Two of these hold a driverless truck's control box in front of its mast. The box is 460 mm high; heights count from its underside. Its back stands 150 mm ahead of the mast's tie plate, which has M10 threads at 35, 115 and 195 mm, in a line 295 mm from the truck's middle. The box takes M6 screws on the same line at 75 and 395 mm. A lift crosshead passes up to 265 mm from the middle, and the box's side is at 328. End plates of 6 mm will be welded on, flush with the box's top and underside. Cables come up from below and go into the box at 115 mm. Box and sensors weigh 85 kg, centred 300 mm ahead of the tie plate, with shocks of 5 g. 400 a year.

The post has to bridge 150 mm, pass cables and fit in 63 mm of width. Rectangular steel tube of 150 x 50 x 6 does all three and needs only sawing, drilling and tapping. It is 448 mm long, which leaves room for the end plates.

The rear wall has three 11 mm holes for the M10 screws. They are tightened from inside, so the front wall has a 22 mm hole opposite each one, for the screw head and the key. The middle hole then leads the cables into the box. Two M6 threads in the front wall hold the box.

At 5 g each post sees 625 N·m, which pulls the top M10 screw with about 2.5 kN. Between the side walls the rear wall spans 38 mm. Taken as a strip as wide as this span, less the 11 mm hole, and resting freely on the side walls, its 6 mm carry that at some 150 MPa. The tube must be S235 or better, which yields at 235 MPa.

CAD program (CadQuery, mm):

```python
"""Gantry post. Heights (z) count from the floor, 1465 mm below the box's underside; the box is at -y."""

import cadquery as cq

CLEAR = {3: 3.4, 4: 4.5, 5: 5.5, 6: 6.6, 8: 9, 10: 11, 12: 13.5, 14: 15.5}  # ISO 273 clearance holes
POST_W = 50
POST_D = 150
POST_WALL = 6
POST_SCREWS_Z = (1500, 1580, 1660)
BOX_SCREWS_Z = (1540, 1860)
BOX_UNDER = 1465
BOX_TOP = 1925
CABLE_HOLE = 22


def pad(w, h, z0, z1, r):
    return cq.Workplane("XY", origin=(0, 0, z0)).rect(w, h).extrude(z1 - z0).edges("|Z").fillet(r)


def holes(d, depth, points, plane):
    return plane.pushPoints(points).circle(d / 2).extrude(depth)


POST_Z = (BOX_UNDER + POST_WALL, BOX_TOP - POST_WALL)

front = cq.Workplane("XZ", origin=(0, POST_WALL - POST_D / 2, 0))
back = cq.Workplane("XZ", origin=(0, POST_D / 2, 0))

post = (
    pad(POST_W, POST_D, *POST_Z, POST_WALL + 2)
    .cut(pad(POST_W - 2 * POST_WALL, POST_D - 2 * POST_WALL, *POST_Z, 2))
    .cut(holes(CLEAR[10], POST_WALL, [(0, z) for z in POST_SCREWS_Z], back))
    .cut(holes(CABLE_HOLE, POST_WALL, [(0, z) for z in POST_SCREWS_Z], front))  # for the key, then for the cables
    .cut(holes(6, POST_WALL, [(0, z) for z in BOX_SCREWS_Z], front))
)

result = post
```
